The upright telescope of a handling arm is clamped to a plate, but friction alone must not keep it plumb. Two of these parts, 84 mm apart vertically, lock it by shape.
- The plate is 10 mm thick, with reamed 10 mm holes, chamfered 0.5 mm at the back.
- In front of it lies the telescope's wall, 3 mm thick, with reamed 10 mm holes. The telescope is lifted off and moved to other holes on site; the parts stay in the plate.
- Inside the telescope, parts slide past 4 mm from the wall.
- Behind the plate, 3 mm away, ends a square tube, 80 mm outside with 4 mm walls, centred between the two parts.
- Shear on each: 7.7 kN.
- 120 a year.

One pin needs two fits: tight in the plate and free in the telescope. The shank is therefore 10.03 mm, for a press fit, and the nose 9.95 mm. The step between them lies 8 to 9 mm from the head, inside the plate, so the wall meets only the smaller size.

The nose stands out 3.5 mm. Its 0.5 mm chamfer ends up beyond the wall, and all 3 mm of wall bear: 7,700 / (9.95 x 3) = 258 MPa. The pin itself shears with 99 MPa, easy for heat-treated 42CrMo4.

A head of 14 x 2.5 mm stops the pin when it is pressed in. It fits the 3 mm gap behind the plate and overlaps the square tube's end, so it cannot work out backwards. The pin is turned complete from bar and blackened.

The part in CadQuery (millimetres):

```python
"""Clamp pin."""

import cadquery as cq

LEAD_IN = 0.5
TIP_T = 10
CLAMP_PIN = 10
CLAMP_PIN_HEAD = (14, 2.5)
CLAMP_PIN_NOSE = 3.5
CLAMP_PIN_PRESS, CLAMP_PIN_PLAY = 0.03, 0.05  # in the plate, and in the telescope's wall


def clamp_pin_outline():
    """From under its head to its nose, as (diameter, z); the step to the nose lies inside the plate."""
    shank, nose, end = CLAMP_PIN + CLAMP_PIN_PRESS, CLAMP_PIN - CLAMP_PIN_PLAY, TIP_T + CLAMP_PIN_NOSE
    return [(shank, 0), (shank, TIP_T - 2), (nose, TIP_T - 1), (nose, end - LEAD_IN), (nose - 2 * LEAD_IN, end)]


outline, (head, height) = [(d / 2, z) for d, z in clamp_pin_outline()], CLAMP_PIN_HEAD

result = (
    cq.Workplane("XZ")
    .polyline([(0, -height), (head / 2 - LEAD_IN, -height), (head / 2, LEAD_IN - height), (head / 2, 0),
               *outline, (0, outline[-1][1])])
    .close()
    .revolve(360, (0, 0), (0, 1))
)
```
